A forklift's carriage has a side plate on each side that links the mast rollers to the tilting fork frame. From the lower roller's 40 mm stub, the upper stub is 500 mm up and 0.6 mm forward, the fork frame's 64 mm pivot bush turns 370 mm up and 111.3 mm forward, and a tilt cylinder is held by four M10 screws, 55 and 115 mm down, 22.3 mm forward and 19.7 mm back; a cross plate meets the front edge 70.3 mm forward, from 450 to 580 mm up, the top edge meets a stop at 580 mm, and a beam hung from the lifting chains meets the inner face 15 to 55 mm up, from 50.3 mm forward to 13.7 mm back. Each plate takes 9 kN down and 12 kN forward at the pivot, 12 kN back at the cylinder, whose axis lies 38 mm inside the inner face, and about 12 kN at each roller, whose middle lies 16.5 mm outside the outer face. 200 a year.

All the forces run parallel to the plate, so a flat plate suits them, though the cylinder and the rollers act beside it and also twist it. I cut it from 20 mm S355 by laser, with the two stub bores and the pivot's bore left 2 mm small, and then bore all three to size in one clamping. The stubs' places decide how the carriage runs, and a laser's cut through 20 mm is too rough and tapered for a bush to turn in.

The body is a column 92 mm wide. The cylinder pushes 85 mm below the lower roller, which bends the plate with about 1.0 kN·m right at the 40 mm bore. The bore lies 6 mm behind the column's middle, so the remaining section sees some 46 MPa at its back edge. The cylinder and the lower roller also act 74.5 mm apart across the plate, which twists it with about 0.9 kN·m up to the chains' beam. In the full width that would be some 85 MPa of shear, but the beam starts only 15 mm above the stub's middle, still beside the bore, where 52 of the 92 mm are left. There it is some 150 MPa, which makes about 265 MPa together with the bending, some three quarters of the 345 MPa at which this plate yields; the bore's edge sees more.

An ear reaches forward for the pivot. Its bore is 64.4 mm, so the bush turns freely. The steel is about 21 mm deep above the bore and 32 mm below it, where the ear also has to carry the weight back into the column. The lower edge slopes for that reason.

The front edge above the ear is straight, for the cross plate's weld. The top is cut square at 580 mm to meet the stop. The plate is symmetric through its thickness, so one blank makes both sides.

The model, in build123d:

```python
"""Carriage cheek, the side plate. x runs back and z up; the lower roller's stub is at x = 56.3, z = 215."""

from math import dist
from build123d import *

X, Y, Z = Vector(1, 0, 0), Vector(0, 1, 0), Vector(0, 0, 1)
SIDES = (-1, 1)
CUT = Mode.SUBTRACT
INNER_X = 56
ROLLER_PLAY = 0.6
LEAN = ROLLER_PLAY / 2  # each roller stands this far toward the flange that the load presses it on, so that the laden rails run in line
STUB_D = 40
PLATE_T, CARRIAGE_ROLLERS, CARRIAGE_TOP = 20, (215, 715), 795
CARRIAGE_STUBS = [(INNER_X - k * LEAN, z) for z, k in zip(CARRIAGE_ROLLERS, SIDES)]
PIVOT = (-55, 585)
BUSH_D = 64
TILT_PIN = (-32, 130)
TILT_SCREWS = [(x, TILT_PIN[1] + z) for x in (34, 76) for z in (-30, 30)]


def at(point, up=Z, x_dir=None):
    """The place at a point whose own z points along up."""
    return Plane(Vector(point), x_dir=x_dir, z_dir=up).location


def across(axis, level):
    """The sketch plane square to an axis. Its coordinates are the other two, in the order x, y, z."""
    return {"x": Plane.YZ.offset(level), "y": Plane.XZ.offset(-level), "z": Plane.XY.offset(level)}[axis]


def way(axis, span):
    return {"x": X, "y": Y, "z": Z}[axis] * (1 if span[1] > span[0] else -1)


def outline(corners):
    """A polygon; a third number rounds that corner."""
    with BuildSketch(mode=Mode.PRIVATE) as s:
        Polygon(*[c[:2] for c in corners], align=None)
        for radius in sorted({c[2] for c in corners if len(c) > 2 and c[2]}):
            fillet([v for v in s.vertices() if any(c[2:] == (radius,) and dist(c[:2], (v.X, v.Y)) < 1e-4 for c in corners)], radius)
    return s.sketch


def prism(axis, span, section, mode=Mode.ADD):
    """Extrudes a sketch, or a list of corners, along an axis."""
    sketch = outline(section) if isinstance(section, list) else section
    extrude(across(axis, span[0]) * sketch, abs(span[1] - span[0]), dir=way(axis, span), mode=mode)


def rounds(axis, span, d, centres=((0, 0),), mode=Mode.ADD):
    """Round bosses along an axis."""
    with Locations(*[at(across(axis, span[0]).from_local_coords(c), way(axis, span)) for c in centres]):
        Cylinder(d / 2, abs(span[1] - span[0]), align=(Align.CENTER, Align.CENTER, Align.MIN), mode=mode)


def holes(axis, span, d, centres=((0, 0),)):
    rounds(axis, span, d, centres, CUT)


x, z = PIVOT
with BuildPart() as p:
    prism("y", (0, PLATE_T), [(4, 80, 8), (96, 80, 8), (96, CARRIAGE_TOP, 8), (-14, CARRIAGE_TOP), (-14, z + 60, 8), (x - 48, z + 46, 40), (x - 48, z - 44, 40), (4, z - 90, 30)])
    holes("y", (0, PLATE_T), BUSH_D + 0.4, [PIVOT])
    holes("y", (0, PLATE_T), STUB_D, CARRIAGE_STUBS)
    holes("y", (0, PLATE_T), 10, TILT_SCREWS)

result = p.part
```
